Design one wheel that fits all four corners of a small toy truck: 1.2 million a year, black, pushed on by a child and then left on.

Measure along the axle from the middle of the tread, outward positive, in mm. The truck's pin starts at a collar 6.4 in diameter, with its face at -3.8. A 4.75 journal follows to -0.7, then a cone down to a 3.05 neck from 0.5 to 1.6. Last comes a split barb, 3.8 wide, ending at 2.7; its two prongs can each close by 0.25.

The axle sits 7.15 above the floor, and the bodywork begins 7.65 above the axle. The wheel must spin freely and carry 25 N from a child leaning on the truck. It should look like a heavy mining tyre with no gate scar on the tread.

The axle height fixes the diameter at 14.3, which leaves 0.5 under the bodywork. Tyre and hub are one ABS injection moulding, since a separate tyre would add a part and a handling step at every corner.

The bore follows the pin with 0.25 of play: 5.0 on the journal and 3.3 on the neck. A 35 degree cone between them squeezes the prongs as the wheel goes on. They spring open into a 4.1 counterbore, behind a square seat at 1.4. The hub's end is at -3.6, so the wheel has 0.4 of end float between collar and barb.

The tread is 4.2 wide and parts at its middle. Twelve notches on each shoulder, staggered by half a pitch, give the mining look and leave a 1.1 unbroken band to roll on.

The back is cored and stiffened by six ribs. The gate sits on a small post there, outside the collar's face, so the tread carries only a fine parting line.

CAD program (FreeCAD, mm):

```python
"""Wheel. Tyre and hub in one; z is its axis, z = 0 the middle of the tread, +z the outside."""

import FreeCAD as App
import Part
from FreeCAD import Vector
from math import radians, sin, tan

WALL = 1.2
RIB = 1.0
DRAFT = 1  # degrees, on show faces and deep cores
CORE_DRAFT = 2  # degrees, in pockets
RELIEF_DRAFT = 5  # degrees, round shallow panels and grooves
ROOT_R = 0.35  # where a wall or boss meets its floor
GAP = 0.1  # between faces that must not touch
LEAD_IN = 0.3
WHEEL_D, WHEEL_WIDTH = 14.3, 4.2
TRACK = 27.8
TREAD_CROWN, SHOULDER_R = 0.15, 0.25
TREAD_BAND = 1.1  # the unbroken middle of the tread
NOTCHES, NOTCH_ANGLE, NOTCH_INNER_D = 12, 18, 10.8
NOTCH_DEPTH, NOTCH_SIDE_DEPTH = 0.45, 0.35
DISH_D, DISH_DEPTH, DISH_CHAMFER = 9.4, 0.65, 0.2
HUB_RING_D, COUNTERBORE_D = 4.8, 4.1
BOLTS, BOLT_CIRCLE_D, BOLT_R = 8, 6.7, 0.8
HUB_D, BACK_D, WHEEL_RIBS = 7.2, 9.8, 6
HUB_BORE_D, NECK_BORE_D, NECK_LENGTH, BORE_CONE = 5.0, 3.3, 0.6, 35
END_FLOAT = 0.4
GATE_POST_R, GATE_POST_WIDTH = 4.4, 1.7  # takes the gate, behind the tyre and outside the thrust face
BARB_X = 15.5
THRUST_X = (9.0, 10.1)
HUB_END, BARB_SEAT = THRUST_X[1] + END_FLOAT / 2 - TRACK / 2, BARB_X - END_FLOAT / 2 - TRACK / 2  # in the wheel, from the middle of its tread
CONE_LENGTH = (HUB_BORE_D - NECK_BORE_D) / 2 / tan(radians(BORE_CONE))
ORIGIN, X_AXIS, Z_AXIS = Vector(0, 0, 0), Vector(1, 0, 0), Vector(0, 0, 1)
UPSIDE_DOWN = (ORIGIN, X_AXIS, 180)


def lean(height, angle=DRAFT):
    """How far a face at that angle leans over a height."""
    return height * tan(radians(angle))


def across(half, middle=0):
    return middle - half, middle + half


def inside(span, wall):
    return span[0] + wall, span[1] - wall


def plan(z):
    return App.Placement(Vector(0, 0, z), App.Rotation())


def upright(angle=0):
    """The plane through the wheel's axis at that angle from +x."""
    return App.Placement(ORIGIN, App.Rotation(Z_AXIS, angle) * App.Rotation(X_AXIS, 90))


def rounded(before, corner, after, radius):
    """The points of an outline that round a corner."""
    corner = Vector(*corner)
    back = (Vector(*before) - corner).normalize()
    ahead = (Vector(*after) - corner).normalize()
    half = back.getAngle(ahead) / 2
    middle = corner + (back + ahead).normalize() * (radius / sin(half) - radius)
    length = radius / tan(half)
    return [corner + back * length, [middle], corner + ahead * length]


def outline(plane, points):
    """A closed wire through points; a point in a list of its own is the middle of an arc."""
    def place(point):
        return plane.multVec(Vector(*point))

    edges = []
    for before, point, after in zip(points[-1:] + points, points, points[1:] + points[:1]):
        if isinstance(point, list):
            edges.append(Part.Arc(place(before), place(point[0]), place(after)).toShape())
        elif not isinstance(after, list):
            edges.append(Part.LineSegment(place(point), place(after)).toShape())
    return Part.Wire(edges)


def rectangle(plane, u, v, radius=0):
    """A wire that spans u and v on a plane."""
    points = [(u[0], v[0]), (u[1], v[0]), (u[1], v[1]), (u[0], v[1])]
    if radius:
        corners, points = points, []
        for i in range(4):
            points += rounded(corners[i - 1], corners[i], corners[(i + 1) % 4], radius)
    return outline(plane, points)


def revolve(points, start=0, angle=360):
    """A profile of radius and z, turned about the wheel's axis."""
    return Part.Face(outline(upright(start), points)).revolve(ORIGIN, Z_AXIS, angle)


def polar(shape, count, start=0):
    return [shape.rotated(ORIGIN, Z_AXIS, start + i * 360 / count) for i in range(count)]


def block(x, y, z, draft=DRAFT, radius=0):
    """A drafted block that is x by y at z[0] and narrows toward z[1]."""
    shrink = lean(abs(z[1] - z[0]), draft)
    wide = rectangle(plan(z[0]), x, y, radius and radius + shrink)
    narrow = rectangle(plan(z[1]), inside(sorted(x), shrink), inside(sorted(y), shrink), radius)
    return Part.makeLoft([wide, narrow], True, True)


def notch():
    """One notch round the tyre's outer shoulder."""
    face, outside = WHEEL_WIDTH / 2, WHEEL_D / 2 + 1
    floor, flank, inner = WHEEL_D / 2 - NOTCH_DEPTH, face - NOTCH_SIDE_DEPTH, NOTCH_INNER_D / 2
    side = (inner + lean(NOTCH_SIDE_DEPTH, RELIEF_DRAFT), flank)
    shoulder = (floor - lean(flank - TREAD_BAND / 2, CORE_DRAFT), flank)
    band = (floor, TREAD_BAND / 2)
    points = [(inner, face), side] + rounded(side, shoulder, band, SHOULDER_R) + [band, (outside, TREAD_BAND / 2), (outside, face)]
    return revolve(points, -NOTCH_ANGLE / 2, NOTCH_ANGLE)


r, face = WHEEL_D / 2, WHEEL_WIDTH / 2
dish = face - DISH_DEPTH
web = dish - WALL

# Tyre, with a crowned tread that draws from its middle; its seam lies where notches of both shoulders overlap
wheel = revolve([(0, -face), (r - TREAD_CROWN, -face), [(r, 0)], (r - TREAD_CROWN, face), (0, face)], start=90 / NOTCHES)
wheel = wheel.makeFillet(SHOULDER_R, [e for e in wheel.Edges if abs(e.CenterOfMass.z) > face / 2])

# Notches round both shoulders, staggered by half a pitch
wheel = wheel.cut(polar(notch(), NOTCHES))
wheel = wheel.cut(polar(notch().rotated(*UPSIDE_DOWN), NOTCHES, 180 / NOTCHES))

# Dish round the hub ring, with its bolt heads
ring, rim, slope = HUB_RING_D / 2, DISH_D / 2, lean(DISH_DEPTH, RELIEF_DRAFT)
wheel = wheel.cut(revolve([(ring - DISH_CHAMFER / 2, face), (ring, face - DISH_CHAMFER / 2), (ring + slope, dish),
                           (rim - DISH_CHAMFER - slope, dish), (rim - DISH_CHAMFER, face - DISH_CHAMFER), (rim, face)]))
bolt = Part.makeSphere(BOLT_R, Vector(BOLT_CIRCLE_D / 2, 0, face - BOLT_R - GAP / 2))
wheel = wheel.fuse(polar(bolt, BOLTS))

# Bearing tube, and the cored back with its ribs
hub, back = HUB_D / 2, BACK_D / 2
wheel = wheel.fuse(Part.makeCylinder(hub + ROOT_R, -face - HUB_END, Vector(0, 0, HUB_END))).removeSplitter()
slope, past_end = lean(web + face, CORE_DRAFT), HUB_END - GAP
groove = [(hub + lean(past_end + face, CORE_DRAFT), past_end), (back - lean(past_end + face, CORE_DRAFT), past_end),
          (back - slope, web), (hub + slope, web)]
wheel = wheel.cut(revolve(groove[:2] + rounded(groove[1], groove[2], groove[3], ROOT_R)
                          + rounded(groove[2], groove[3], groove[0], ROOT_R)))
rib = block((hub - ROOT_R, back + ROOT_R), across(RIB / 2), (web, LEAD_IN - face))
wheel = wheel.fuse(polar(rib, WHEEL_RIBS)).removeSplitter()

# Gate post on one of the ribs
wheel = wheel.fuse(block((HUB_BORE_D / 2 + ROOT_R, GATE_POST_R + GATE_POST_WIDTH / 2), across(GATE_POST_WIDTH / 2),
                         (web, HUB_END), radius=ROOT_R)).removeSplitter()

# Stepped bore, with a cone that closes the prongs and a counterbore for the barb
bore, neck, counterbore, throat = HUB_BORE_D / 2, NECK_BORE_D / 2, COUNTERBORE_D / 2, BARB_SEAT - NECK_LENGTH
wheel = wheel.cut(revolve([(0, HUB_END), (bore + LEAD_IN, HUB_END), (bore, HUB_END + LEAD_IN), (bore, throat - CONE_LENGTH), (neck, throat),
                           (neck, BARB_SEAT), (counterbore - lean(face - BARB_SEAT), BARB_SEAT), (counterbore, face), (0, face)]))

result = wheel.removeSplitter()
Part.show(result)
```
